Fifty times a year, a small belt pulley in a robot's wrist needs a guard at its open end, added after the teeth have been cut. The pulley's toothed part is 17.4 mm across and ends in a hub 8 mm in diameter and 3.2 mm long. A bearing's face lies 3.6 mm from the toothed end and must stay free. The belt's back runs at 19.9 mm diameter, and its edge normally keeps 0.4 mm away, touching the guard only when it wanders. The housing leaves 20.8 mm across. Speed is at most 70 rpm, indoors.

The only load is the light side push of a wandering belt at low speed, so a PLA print is enough; milling this ring would add cost and carry nothing more.

It is 20 mm across, just over the belt's back, so the whole edge of the belt is covered. At 2 mm thick it leaves 1.6 mm to the bearing. The bore is 8.2 mm, which gives 0.1 mm all round for glue on the hub.

From the diameter of the teeth outward, the inner face slopes back by 0.3 mm, so that the belt is led in and does not catch on a sharp rim. The ring prints on its flat outer face, with this bevel on top and no support.

The part in OpenSCAD (millimetres):

```openscad
// Pulley flange. Its bevel leads the belt in.

$fn = 96;

LEAD_IN = 0.3;
BELT_PITCH = 3;
PITCH_LINE = 0.38;
DRIVE_TEETH = 19;
PULLEY_FLANGE_D = 20;
// the outer flange is glued on this hub once the teeth are cut
PULLEY_HUB_D = 8;
OUTER_FLANGE_T = 2;
FLANGE_GLUE_GAP = 0.1;

function pulley_r(teeth) = teeth * BELT_PITCH / (2 * PI) - PITCH_LINE;

bore_r = PULLEY_HUB_D / 2 + FLANGE_GLUE_GAP;
rim_r = PULLEY_FLANGE_D / 2;

rotate_extrude()
    polygon([
        [bore_r, 0],
        [pulley_r(DRIVE_TEETH), 0],
        [rim_r, LEAD_IN],
        [rim_r, OUTER_FLANGE_T],
        [bore_r, OUTER_FLANGE_T]
    ]);
```
